- Undriven hinge arm of a flap that steadies packs on a robot's gripper. Each of two flaps has one, so 1200 a year.
- Datum: the pivot axis, with the arm lying level.
- Pivot: a shoulder screw, 6 mm across and 25 long, in a bought bush 6 x 8 x 10. Outside the arm, the screw also carries the eye of the other flap's air cylinder, 11.7 mm wide. The arm must turn freely between that eye and the block behind it.
- The flap, 2 mm sheet, lies on top, 11 mm above the axis, on two M4 screws 23 and 36 mm out. It bends down 47 mm out.
- Swing 127°, several times a minute. With the flap up, a case wall passes 18 mm from the axis on the arm's lower side. With the flap shut, the arm points 44° down past the edge of the gripper's box, which lies 16 mm out from the axis and 22 mm below it.
- Worst load: 34 N on the flap, 100 mm from the axis, if this arm takes it all.

34 N at 100 mm is 3.4 N m, little for any metal, so fit and low weight decide. I mill the arm from 6061.

Thickness comes from the flap's driven arm, which has a 12 mm shoulder to itself: 11.7 mm leaves it 0.3 mm of end play. This arm is as thick. Together with the cylinder's eye, also 11.7 mm, it leaves 1.6 mm of end play on the 25 mm shoulder. The 10 mm bush is pressed into an 8 mm bore and stays inside the arm's faces, so it can't rub.

The eye has a 9 mm radius. That gives the bush 5 mm of wall, and with the flap up it stays 9 mm from the case wall. From there the underside tapers to the tip, 44 mm out, just short of the flap's bend. With the flap shut, the taper clears the edge of the box by 1.2 mm.

The top is one flat, 11 mm above the axis, so the sheet needs no spacer. Two M4 threads, 7 mm deep, sit in the middle of the thickness. At the outer one the taper still leaves about 2.5 mm under the drilled hole.

The model, in CadQuery:

```python
"""Idle arm, drawn on its side: the pivot axis is Z, the arm runs out along +X, and +Y is up when it lies level."""

from math import radians, tan
import cadquery as cq

PITCH = {3: 0.5, 4: 0.7, 5: 0.8, 6: 1, 8: 1.25}

PIVOT_SHOULDER = 12  # of the driven arm's screw; this arm is as thick as that one
PIVOT_GAP = 0.15
FLAP_ARM_T = PIVOT_SHOULDER - 2 * PIVOT_GAP
FLAP_BUSH = 8
FLAP_EYE = 9
FLAP_SEAT = 11
FLAP_KNEE = 47
FLAP_SCREW_X = (23, 36)
FLAP_SCREW_D = 4
FLAP_TAP_DEPTH = 7


def corner(x, y):
    return cq.selectors.NearestToPointSelector((x, y, FLAP_ARM_T / 2))


def tapped_hole(d, depth):
    """A blind tapped hole, open at the origin and running down along -Y."""
    r, core = d / 2, (d - PITCH[d]) / 2
    bottom = depth + 3 * PITCH[d]
    section = [(0, 0), (r, 0), (r, -depth), (core, -depth), (core, -bottom), (0, -bottom - core / tan(radians(59)))]
    return cq.Workplane("XY").polyline(section).close().revolve(360, (0, 0), (0, 1))


def make_idle_arm():
    end = FLAP_KNEE - 3
    arm = (
        cq.Workplane("XY")
        .polyline([(0, -FLAP_EYE), (end, 0), (end, FLAP_SEAT), (-FLAP_EYE, FLAP_SEAT), (-FLAP_EYE, 0)])
        .close()
        .extrude(FLAP_ARM_T)
        .edges(corner(end, 0)).fillet(4)
        .edges(corner(end, FLAP_SEAT)).fillet(3)
        .edges(corner(-FLAP_EYE, FLAP_SEAT)).fillet(FLAP_EYE)
    )
    arm = arm.union(cq.Workplane("XY").circle(FLAP_EYE).extrude(FLAP_ARM_T))
    arm = arm.cut(cq.Workplane("XY").circle(FLAP_BUSH / 2).extrude(FLAP_ARM_T))

    tap = tapped_hole(FLAP_SCREW_D, FLAP_TAP_DEPTH)
    for x in FLAP_SCREW_X:
        arm = arm.cut(tap.translate((x, FLAP_SEAT, FLAP_ARM_T / 2)))
    return arm


result = make_idle_arm()
```
